A small lever on a breaker's closing half-shaft is pushed rearward by a pawl, and so releases the closing spring. From the shaft's axis and the breaker's middle plane, it sits on a flat 3.5 mm ahead of the axis, from 8 mm left to 11.4 mm right; the pawl, 4.2 to 7.2 mm right, must catch it with a nose whose top is 23.05 mm below the axis, yet pass under it when lowered by its own step of 1.6 mm; at rest a spring, 5 mm right and 7.5 mm above, holds the lever against a neck on another shaft, 16 mm below and 5.5 mm ahead, free only between a shoulder at 4 mm and a cam at 8.4 mm right. A loose paddle from 11.6 mm right must be kept from sliding left, the trip paddle's edge is 9.3 mm left, and turning takes about 160 N mm (an estimated 100 of friction, 8 N x 7.5 mm of spring); 4,000 a year.

The foot decides the shape. It has to pass between the shoulder and the cam, so it is 3.7 mm wide, from 4.2 to 7.9 mm, with 0.2 and 0.5 mm to spare. It ends 24.5 mm below the axis: the raised nose laps it by 1.45 mm, and the lowered nose clears it by 0.15 mm.

The force there is 160 / 24.5 = 6.5 N. At the foot's root that gives 6.5 x 14 / 2.5 = 36 MPa, so plain DC01 sheet is enough. A flat plate, laser-cut and zinc-plated, does the job.

Its 2 mm thickness fills the step from the flat at 3.5 mm to the neck at 5.5 mm, and so sets the half-shaft's resting angle.

Above the foot the plate widens for two M3 screws, 8 mm apart. Its right edge, at 11.2 mm, stands 0.4 mm from the loose paddle and keeps it in place without a clip. The left edge stays 1.6 mm from the trip paddle. A 2 mm hole takes the spring.

CAD program (CadQuery, mm):

```python
"""Closing lever. The anti-pump pawl hooks round its foot; its right edge keeps the closing paddle in place.

x runs to the right from the breaker's middle plane, z up from the breaker's feet: the half-shaft's axis is at z = 188.
The plate's front face lies at y = 0, 5.5 ahead of that axis, and y runs to the rear.
"""

import cadquery as cq

CLOSING_SHAFT = (19, 188)
PADDLE_T = 2
PADDLE_SCREWS = (-4, 4)
CLOSING_PADDLE = (11.6, 24.5)
PUMP_X = 4.2
LEVER_FOOT = 163.5
CLOSING_PADDLE_PEG = (37, 195.5)
PADDLE_SPRING_X = 5

top, waist, right = CLOSING_PADDLE_PEG[1] + 3.2, CLOSING_SHAFT[1] - 4.5, CLOSING_PADDLE[0] - 0.4

# A plate in (x, z), screwed to a half-shaft.
plate = (
    cq.Workplane("XZ")
    .polyline([
        (7.9, LEVER_FOOT),
        (7.9, waist - 3),
        (right, waist),
        (right, top),
        (0, top),
        (-7.7, CLOSING_SHAFT[1] + 4),
        (-7.7, waist),
        (0, waist),
        (PUMP_X, waist - 6),
        (PUMP_X, LEVER_FOOT),
    ])
    .close()
    .extrude(-PADDLE_T)
    .edges("|Y exc <Z").fillet(2)
    .edges("|Y and <Z").fillet(0.5)
)

holes = (
    cq.Workplane("XZ")
    .pushPoints([(x, CLOSING_SHAFT[1]) for x in PADDLE_SCREWS])
    .circle(3.4 / 2)
    .extrude(-PADDLE_T)
)
spring_hole = (
    cq.Workplane("XZ")
    .center(PADDLE_SPRING_X, CLOSING_PADDLE_PEG[1])
    .circle(2 / 2)
    .extrude(-PADDLE_T)
)

result = plate.cut(holes).cut(spring_hole)
```
